Water thrown up by a roller brush, 160 mm across, has to be kept off the robot behind it. From the roller's axis, with x away from the robot and z up, the cover fits between end plates 1,320 apart, whose M3 screws pass at x -30 and 54, z 80.5, above a hand slot that reaches up to z 72; behind, it meets a slotted rail with its face at x -101, its top at z 30 and a slot at z 20 that takes M5 screws anywhere, two of them shared with water-tube clips at 490 and 565 from the middle on one side. Brackets cover the rail's face for 70 from each plate, and a 14 mm spray tube lies at x 82, z 71. Hirers will knock and lean on it; 400 a year.

A long thin cover gets its stiffness from folds, so I bend it from 1.5 mm 5052 sheet. The top is flat at z 90 and leaves 8.5 over the bristles. Behind, it slopes down at 45 degrees to an 18 mm heel on the rail's face. The front edge turns down 30 mm at x 71, to z 60, which stiffens the longest free edge; it passes 4 behind the spray tube and 11.8 clear of the bristles. A 9 mm lip would end above the tube, but it won't take a leaning hirer: some 300 N at its middle is over twice what bends it for good. Alone between the end plates, the 30 mm lip would bear 300 N x 1.32 m / 4 = 99 N m; the top, which the slope holds along the ridge, takes about two fifths of that. The other 60 N m, over the section modulus of lip and top, some 400 mm3, make about 150 MPa, against the sheet's yield of about 195; the edge dips on to the soft bristles, but springs back.

At each end a tab, 96 long and 16 deep, folds down against the plate. It has holes for press-in M3 nuts, because nobody can hold a loose nut above the roller. Five 5.5 holes in the heel meet the slot, two of them at the clips' places.

The heel and the foot of the slope stop 580 from the middle, 10 short of the brackets. The sheet is too long to tumble, so the lip's edge, the tabs' lower edges and the ends of heel and slope are broken by 0.3 with a brush before bending, and it is powder-coated last. The tabs end 2 above the hand slots, where edges left as cut could cut the fingers that lift the unit.

The part in FreeCAD (millimetres):

```python
"""Hood. Its top lies on z = 0, with the ridge at x = 0: 90 above the roller's axis and 41 behind it.

The constants for places count from the robot's middle and the glass, where the roller's axis is at x 542, z 80."""

import FreeCAD as App
import Part
from FreeCAD import Vector

CLEAR = {3: 3.4, 4: 4.5, 5: 5.5, 6: 6.6, 8: 8.5}
CLINCH = {3: (4.2, 6.3, 1.5), 5: (6.4, 8.7, 2), 6: (8.7, 11, 4)}  # hole, body, height
EDGE_BREAK = 0.3  # of cut edges that a hand meets, on pieces too long to tumble
RAIL_X, RAIL_Z, RAIL_W, RAIL_H = 431, 90, 20, 40  # 20 x 40 profile, slot 6
RAIL_TOP = RAIL_Z + RAIL_H / 2
RAIL_FRONT = RAIL_X + RAIL_W / 2
RAIL_CORES = (-RAIL_W / 2, RAIL_W / 2)
SPAN = 660
PLATE_TOP = 170
HOOD_T, HOOD_FRONT, HOOD_LIP, HOOD_HEEL, HOOD_HEEL_Y = 1.5, 613, 30, 92, 580  # the lip is deep enough for a leaning hirer, and passes behind the spray tube
HOOD_RIDGE = RAIL_FRONT + PLATE_TOP - RAIL_TOP
HOOD_TAB, HOOD_TAB_H, HOOD_SCREWS, HOOD_SCREW_Z = (506, 602), 16, (512, 596), 160.5
HOOD_HEEL_SCREWS = (-565, -490, -260, 260, 490)  # the first two also hold the feed hose
FORE = Vector(1, 0, 0)
LEFT = Vector(0, 1, 0)


def folded(normal, points, t):
    """The section of bent sheet, seen against its normal: one face follows the points, and the metal lies to their left, where every bend turns. The inside radius is t."""
    sides = [normal.cross((b - a).normalize()) for a, b in zip(points, points[1:])]
    edges, starts, ends = [], [], []
    for r in (2 * t, t):
        start = points[0] + sides[0] * (2 * t - r)
        starts.append(start)
        for corner, a, b in zip(points[1:-1], sides, sides[1:]):
            centre = corner + (a + b) * (2 * t / (1 + a.dot(b)))
            p, q = centre - a * r, centre - b * r
            middle = centre - (a + b).normalize() * r
            edges += [Part.LineSegment(start, p).toShape(), Part.Arc(p, middle, q).toShape()]
            start = q
        end = points[-1] + sides[-1] * (2 * t - r)
        edges.append(Part.LineSegment(start, end).toShape())
        ends.append(end)
    edges += [Part.LineSegment(*starts).toShape(), Part.LineSegment(*ends).toShape()]
    return Part.Face(Part.Wire(Part.sortEdges(edges)[0]))


brushed = True

heel, foot, front = RAIL_FRONT - HOOD_RIDGE, RAIL_TOP - PLATE_TOP, HOOD_FRONT - HOOD_RIDGE
tab, half = [x - HOOD_RIDGE for x in HOOD_TAB], SPAN - 0.5

profile = [(front, -HOOD_LIP), (front, 0), (0, 0), (heel, foot), (heel, HOOD_HEEL - PLATE_TOP)]
hood = folded(-LEFT, [Vector(x, -half, z) for x, z in profile], HOOD_T).extrude(LEFT * (2 * half))

for s in (1, -1):
    notch = Part.makeBox(tab[1] - tab[0] + 4, 3 * HOOD_T, HOOD_T,
                         Vector(tab[0] - 2, min(s * (SPAN - 3 * HOOD_T), s * SPAN), -HOOD_T))
    corner = Part.makeBox(30, 2 * SPAN, 40, Vector(2 - 30, -SPAN, -20))
    corner.Placement = App.Placement(Vector(heel, s * (HOOD_HEEL_Y + SPAN), foot), App.Rotation(LEFT, -45))
    hood = hood.cut(notch).cut(corner)

profile = [(SPAN, -HOOD_TAB_H), (SPAN, 0), (-SPAN, 0), (-SPAN, -HOOD_TAB_H)]
tabs = folded(FORE, [Vector(tab[0], y, z) for y, z in profile], HOOD_T).extrude(FORE * (tab[1] - tab[0]))
hood = hood.fuse(tabs).removeSplitter()

holes = [Part.makeCylinder(CLINCH[3][0] / 2, HOOD_T, Vector(x - HOOD_RIDGE, s * SPAN, HOOD_SCREW_Z - PLATE_TOP), LEFT * -s)
         for x in HOOD_SCREWS for s in (1, -1)]
holes += [Part.makeCylinder(CLEAR[5] / 2, HOOD_T, Vector(heel, y, RAIL_Z + RAIL_CORES[1] - PLATE_TOP), FORE)
          for y in HOOD_HEEL_SCREWS]
hood = hood.cut(holes)

if brushed:  # the lower edges of the front lip and of the tabs, where fingers lift the unit, and the ends of heel and slope
    long_edges = [(e, e.CenterOfMass) for e in hood.Edges if e.Length > 2 * HOOD_T]
    lip = [e for e, c in long_edges if c.x > front - 2 * HOOD_T and abs(c.z + HOOD_LIP) < 0.1]
    ends = [e for e, c in long_edges if abs(c.y) > HOOD_HEEL_Y - 1 and c.x < 0]
    tabs = [e for e, c in long_edges if abs(c.z + HOOD_TAB_H) < 0.1]
    hood = hood.makeChamfer(EDGE_BREAK, lip + ends + tabs)

result = hood
Part.show(result)
```
